- Carries the rotor and propeller of a quadcopter's motor. Four an aircraft, 4,000 a year.
- Datum: the motor's mounting face; heights run up the axis.
- Bearings: two 688, bore 8 mm, inner rings 10.6 mm across, at 0.5 to 5.5 mm and 25 to 30 mm, with a spacer between. The housing ends at 30 mm.
- Below: an M5 x 10 screw with a 1 mm washer clamps both inner rings and the spacer. It must not bottom on the shaft before it clamps.
- Rotor cap: 9 mm bore, from 35 to 43 mm, fixed for good.
- Propeller: 8.03 mm bore, from 43 to 56 mm, then an M8 locknut 9.4 mm high.
- Load: 64 N upward at 9,500 rpm, 1.6 N m peak, and blade strikes.
- The workshop must be able to draw the rotor out of its bearings.

Blade strikes and a sliding fit in bearings ask for a tough, accurate shaft. It is turned from 42CrMo4, hardened, and ground on the journal and the cap's seat.

The journal is 7.995 mm, so it slides in the bearings and the rotor comes out once the M5 screw is undone. The cap's seat is 9.035 mm, a press fit that stays.

Between them a collar takes the clamping force. It starts at 10.4 mm across, so it touches only the upper inner ring. Above the housing it widens to 12 mm and gives the cap a shoulder at 35 mm.

The lower end stops at 1 mm, which is 0.5 mm inside the bearing. The washer therefore pulls on the ring and not on the shaft. The M5 thread is 11 mm deep, and the screw uses 8.5 mm.

The top is 8 mm across for the propeller and its M8 thread. It ends at 69 mm, 3.6 mm above the nut.

The model, in build123d:

```python
"""Shaft."""

import math
from build123d import *

TAP_DRILLS = {3: 2.5, 4: 3.3, 5: 4.2}
TUBE_TOP = 30
LOWER_BEARING = 0.5
JOURNAL_PLAY = 0.005
CLAMP_GAP = 0.5
CAP_UNDER = 35
PROP_SEAT = 43
SHAFT_D, SHAFT_SEAT_D, COLLAR_D, COLLAR_STEP_D = 8, 9, 12, 10.4
SHAFT_PRESS = 0.035
SHAFT_TOP = 69
SHAFT_TAP = 11
SHAFT_DRILLED = 25
SHAFT_END = LOWER_BEARING + CLAMP_GAP
LEAD_IN = 0.4


def tapped_hole(d, depth, drilled):
    """A blind thread along +z, with the drilled run-out and point beyond it."""
    r = TAP_DRILLS[d] / 2
    with BuildPart() as hole:
        with BuildSketch(Plane.XZ):
            Polygon((0, 0), (d / 2, 0), (d / 2, depth), (r, depth), (r, drilled), (0, drilled + r / math.tan(math.radians(59))), align=None)
        revolve(axis=Axis.Z)
    return hole.part


def shaft_profile():
    """Outside of the shaft from its lower end: journal, collar, seat for the cap, pilot for the propeller, M8 thread."""
    r, journal, seat, c = SHAFT_D / 2, (SHAFT_D - JOURNAL_PLAY) / 2, (SHAFT_SEAT_D + SHAFT_PRESS) / 2, LEAD_IN
    return [(journal - c, SHAFT_END), (journal, SHAFT_END + c), (journal, TUBE_TOP), (COLLAR_STEP_D / 2, TUBE_TOP), (COLLAR_STEP_D / 2, TUBE_TOP + 1),
            (COLLAR_D / 2, TUBE_TOP + 2), (COLLAR_D / 2, CAP_UNDER), (seat, CAP_UNDER), (seat, PROP_SEAT - 1), (r, PROP_SEAT - 0.3),
            (r, SHAFT_TOP - 0.8), (r - 0.8, SHAFT_TOP)]


with BuildPart() as shaft:
    with BuildSketch(Plane.XZ):
        Polygon((0, SHAFT_END), *shaft_profile(), (0, SHAFT_TOP), align=None)
    revolve(axis=Axis.Z)
    with Locations((0, 0, SHAFT_END)):
        add(tapped_hole(5, SHAFT_TAP, SHAFT_DRILLED), mode=Mode.SUBTRACT)

result = shaft.part
```
